This lid closes a slide-in battery for a small drone and is joined to the case for good, by ultrasonic welding. Datum: the middle of the case's lower front edge, measuring back and up.

- Case: 28.4 x 79 mm outside, rim 8.6 mm up, inner side faces 13.3 mm from the middle. The cell ends at 49.5 mm; behind it the case is an empty handle, whose side walls are cut down to 2.6 mm up between 53 and 74 mm. The lid must bridge these gaps.
- Bay: lips 9.8 mm up cover the outer 1.3 mm of each side. Above the battery's front part, solder pins begin 12.5 mm up.
- The bay's mouth, at 79 mm, is 28.8 mm wide at its floor, 30.3 mm at its top, and open to 14.25 mm up. The battery should close most of it.
- Socket: 8 mm wide, top 6.6 mm up, in an open notch of the front wall. It must not lift.
- Catch: a springy tongue whose top is 0.9 mm up at 73.5 mm. It needs 1.35 mm of lift to release and should not be bent past 2 mm.
- The battery must not go in upside down.
- 100,000 a year.

One flat ABS moulding can do all these jobs if each is a rib on its plate. The plate is 0.9 mm thick and ends 9.5 mm up, 0.3 mm under the lips. Four tongues reach 1.2 mm into the case, just inside its walls, and place the lid sideways while it is joined. Lengthwise they leave it over 1 mm of play each way, so the welding nest must line up the ends of lid and case.

A flat plate would weld poorly, for the heat would spread over the whole rim. So the plate's underside has a pointed ridge 0.3 mm high and 0.35 mm wide at its foot, along the middle of the case's rim, which melts first. It leaves out the corners, the socket's notch and the cut-down side walls. Spread over the 0.9 mm rim, the melt is a film of 0.06 mm; the lid can end that much higher, which the gaps round it can spare.

Under the plate, a rib 8 mm wide comes down to the socket's top and holds it in its notch. The film of melt can leave the socket 0.06 mm of lift, which does no harm, for the plug's blades have 0.3 mm of room above and below in its slots. Another ends 2.65 mm up over the catch, which can then lift 1.75 mm: enough to release, short of the 2 mm limit.

Above the plate, two fins stand 2.5 mm high near the front. The right way up they run between the lips and under the solder pins. Upside down they raise the battery to 12 mm in a bay of 9.8 mm, so it jams before it reaches the plug.

At the back an end wall 28 mm wide rises to 13.85 mm and closes most of the bay's mouth, with 0.4 mm left above it and about 1 mm at each side. A window over the empty handle saves mass.

The part in CadQuery (millimetres):

```python
"""Battery lid."""

from math import radians, tan
import cadquery as cq

HULL_WALL = 1.2
DRAFT = 1.0
PIN_DRAFT = 0.6
SLACK = 0.4  # where the sizes of several pieces add up
SEAM = 21  # top of the bay's mouth; this, BELLY, FLOOR and BATTERY_Z are heights in the drone, not from the battery's datum
BELLY = 5.5
FLOOR = BELLY + HULL_WALL
BATTERY_Z = FLOOR + 0.05
CASE_W, CASE_L, CASE_H, CASE_WALL = 28.4, 79, 8.6, 0.9
LATCH_W = 9
LATCH_PAD = (68.5, 72, 74.5)
LATCH_LIFT = 1.75
THUMB_Y = (51, 56)
LID_WINDOW = (-11.7, 11.7, 52, 72)
CONNECTOR, CONNECTOR_Z = (8, 5.5, 4.6), 2
KEY_FIN_X, KEY_FIN = 10.5, (7, 2.5)  # on the lid; upside down they lift the battery against the lips
RIDGE_W, RIDGE_H = 0.35, 0.3  # melts in the weld; it follows the middle of the case's rim
RIDGE_SIDES = [(2, 52.5), (74.5, 77)]  # from y, to y, on both sides of the cut-down walls
RIDGE_ENDS = [(CASE_WALL / 2, -12, -5), (CASE_WALL / 2, 5, 12), (CASE_L - CASE_WALL / 2, -12, 12)]  # y, from x, to x; the front one spares the socket's notch


def lean(height, angle=DRAFT):
    return abs(height) * tan(radians(angle))


def ridge(middle):
    """The welding ridge's pointed profile, which is rooted in the plate."""
    return [(middle - RIDGE_W, CASE_H + RIDGE_H), (middle, CASE_H - RIDGE_H), (middle + RIDGE_W, CASE_H + RIDGE_H)]


cap = SEAM - SLACK - BATTERY_Z
root = CASE_H + 0.5

x0, x1, y0, y1 = LID_WINDOW
window = (
    cq.Workplane("XY", origin=((x0 + x1) / 2, (y0 + y1) / 2, CASE_H - 1))
    .rect(x1 - x0, y1 - y0)
    .extrude(CASE_WALL + 2)
    .edges("|Z")
    .fillet(2)
)
lid = (
    cq.Workplane("XY", origin=(0, CASE_L / 2, CASE_H))
    .rect(CASE_W, CASE_L)
    .extrude(CASE_WALL)
    .edges("|Z")
    .fillet(CASE_WALL + 0.7)
    .cut(window)
)

# closes the mouth of the bay
lid = lid.union(
    cq.Workplane("XY", origin=(0, CASE_L - 0.675, root))
    .placeSketch(cq.Sketch().rect(CASE_W - 0.4, 1.15).vertices().fillet(0.4))
    .extrude(cap - root, taper=PIN_DRAFT)
)

# holds the socket down
socket_top = CONNECTOR_Z + CONNECTOR[2]
lid = lid.union(
    cq.Workplane("XY", origin=(0, 0.6, socket_top))
    .rect(CONNECTOR[0], 1)
    .extrude(root - socket_top)
)

# stops the latch
stop = root - (CASE_WALL + LATCH_LIFT)
growth = 2 * lean(stop, PIN_DRAFT)
lid = lid.union(
    cq.Workplane("XY", origin=(0, LATCH_PAD[-1] - 1, root))
    .rect(LATCH_W - 3 + growth, CASE_WALL + growth)
    .extrude(-stop, taper=PIN_DRAFT)
)

for side in (1, -1):
    lid = lid.union(
        cq.Workplane("XY", origin=(side * KEY_FIN_X, KEY_FIN[0] / 2 + 0.5, root))
        .rect(CASE_WALL + 0.2, KEY_FIN[0])
        .extrude(CASE_H + CASE_WALL + KEY_FIN[1] - root, taper=DRAFT)
    )

# locating tongues
lid = lid.union(
    cq.Workplane("XY", origin=(0, 0, CASE_H - 1.2))
    .pushPoints([(side * (CASE_W / 2 - CASE_WALL - 0.55), y) for side in (1, -1) for y in (5, THUMB_Y[0] - 5)])
    .rect(0.95, 5)
    .extrude(1.7)
)

# welding ridge
for side in (1, -1):
    for y0, y1 in RIDGE_SIDES:
        lid = lid.union(
            cq.Workplane("XZ", origin=(0, y0, 0))
            .polyline(ridge(side * (CASE_W - CASE_WALL) / 2))
            .close()
            .extrude(y0 - y1)
        )
for y, x0, x1 in RIDGE_ENDS:
    lid = lid.union(cq.Workplane("YZ", origin=(x0, 0, 0)).polyline(ridge(y)).close().extrude(x1 - x0))

result = lid
```
